- What it does: gives an undertray two M8 screw points on a raised face at the front corner of a car subframe.
- Datum: x outboard and y forward from the rail axis abreast of the crossmember; z toward the road from the top of a side bracket.
- It stands on a console whose flat crown is at z = 8 and whose outer wall is at x = 15, with an 8 mm edge radius between them. The crown is flat from y = 68 to 124; behind that it rounds off into the bush's saddle with an 11 mm radius, and ahead of it toward the nose with a 14 mm radius.
- The side bracket's top, z = 0, starts at x = 15.1 and runs from y = 78 to 157.
- Undertray face: z = 20. Screws from the road side at (−1, 83) and (−1, 114); the console has 10.5 mm holes under both.
- Keep off an anti-roll bar bush of 20 mm radius, axis across at y = 39, z = 10.
- Carries the undertray only. Wet, salty, dip painted.
- 200,000 a year per hand.

The undertray's face is 12 mm above the console, and that space is used for the nuts. An M8 weld nut stands 5.6 mm below a 2.28 mm sheet, which leaves about 4 mm to the console. Longer screws run on through its holes.

The nut at y = 114 sets the place of the front wall. It reaches out 7 mm at its flats and 8.1 mm at its corners, and the bend of the front edge starts 8.3 mm from the screw's axis, so it sits flat. With the wall 3 mm further back, the bend would start at 5.3 mm and the nut would ride on it.

So the part is a low hood, drawn from 2.28 mm S355MC, trimmed and pierced with two 10.5 mm holes. Its outline is a rounded shield. The narrow end stops at y ≈ 61.6, 2.6 mm from the bush.

Most of the rim stands on the crown at z = 8. The narrow end and the front wall reach past the flat, where the console falls away into the bush's saddle and toward the nose. A rim trimmed straight would hang up to 2.2 mm clear of it at the narrow end and up to 1.3 mm under the front wall, too much for a sound weld, so the rim is trimmed deeper there and follows the console. The outer wall continues down past the console's edge to z = 0, 0.1 mm off the console, so the cap can be welded to the bracket as well.

The hood would trap water, so its outer wall has a 6 mm drain hole.

The model, in FreeCAD:

```python
"""Cap right."""

import math

import FreeCAD as App
import Part
from FreeCAD import Vector

THIN = 2.28
FIT = 0.1
NUTS = {8: (14, 6.5, 10.5, 0.9), 12: (19, 10, 14.8, 1.4), 14: (22, 11, 16.8, 1.8)}  # DIN 929: across flats, height, hole, pilot
NUT_HOLE = NUTS[8][2]
CONSOLE_R = 8
CONSOLE_OUT = 15
CONSOLE_FLAT = [(68.3, 11), (124.1, 14)]  # y where its crown starts to fall to the saddle and to the nose, and the radius there
CAP_H = 20
CAP_R = 7
CAP_OUT = CONSOLE_OUT + FIT + THIN
CAP_PLAN = [(CAP_OUT, 131, 10), (-28, 127, 10), (-25.5, 100, 30), (-12.5, 58, 8), (CAP_OUT, 74, 10)]
CAP_NUTS = [(-1, 114), (-1, 83)]
CAP_DRAIN, CAP_DRAIN_AT = 6, (CAP_OUT, 98, 14)  # in the outer wall


def make_cap():
    plan = [Vector(x, y, 0) for x, y, _ in CAP_PLAN]
    cap = Part.Face(Part.makePolygon(plan + plan[:1])).extrude(Vector(0, 0, CAP_H))
    for x, y, radius in CAP_PLAN:
        middle = Vector(x, y, CAP_H / 2)
        corner = min(cap.Edges, key=lambda e: e.CenterOfMass.distanceToPoint(middle))
        cap = cap.makeFillet(radius, [corner])
    top = max(cap.Faces, key=lambda f: f.CenterOfMass.z)
    cap = cap.makeFillet(CAP_R, top.Edges)
    bottom = min(cap.Faces, key=lambda f: f.CenterOfMass.z)
    cap = cap.makeThickness([bottom], -THIN, 1e-4, True)

    screws = [Part.makeCylinder(NUT_HOLE / 2, CAP_H + 1, Vector(x, y, 0)) for x, y in CAP_NUTS]

    # it straddles the console's outer edge, and its rim follows the crown
    (rear, saddle), (front, nose) = CONSOLE_FLAT
    half = math.sqrt(0.5)

    def at(y, z):
        return Vector(-60, y, z)

    rear_foot = at(rear - saddle, -20)
    rear_low = at(rear - saddle, CONSOLE_R - saddle)
    rear_mid = at(rear - saddle * half, CONSOLE_R - saddle + saddle * half)
    rear_top = at(rear, CONSOLE_R)
    front_top = at(front, CONSOLE_R)
    front_mid = at(front + nose * half, CONSOLE_R - nose + nose * half)
    front_low = at(front + nose, CONSOLE_R - nose)
    front_foot = at(front + nose, -20)
    outline = [
        Part.LineSegment(rear_foot, rear_low),
        Part.Arc(rear_low, rear_mid, rear_top),
        Part.LineSegment(rear_top, front_top),
        Part.Arc(front_top, front_mid, front_low),
        Part.LineSegment(front_low, front_foot),
        Part.LineSegment(front_foot, rear_foot),
    ]
    profile = Part.Face(Part.Wire([curve.toShape() for curve in outline]))
    console = profile.extrude(Vector(60 + CONSOLE_OUT, 0, 0))
    crown = Vector(CONSOLE_OUT, (rear + front) / 2, CONSOLE_R)
    edge = min(console.Edges, key=lambda e: e.CenterOfMass.distanceToPoint(crown))
    console = console.makeFillet(CONSOLE_R - FIT, [edge])  # runs on round the whole outer edge

    reach = 3 * CAP_R / 2
    drain = Part.makeCylinder(CAP_DRAIN / 2, 2 * reach, Vector(*CAP_DRAIN_AT) - Vector(reach, 0, 0), Vector(1, 0, 0))

    for screw in screws:
        cap = cap.cut(screw)
    return cap.cut(console).cut(drain).removeSplitter()


result = make_cap()
Part.show(result)
```
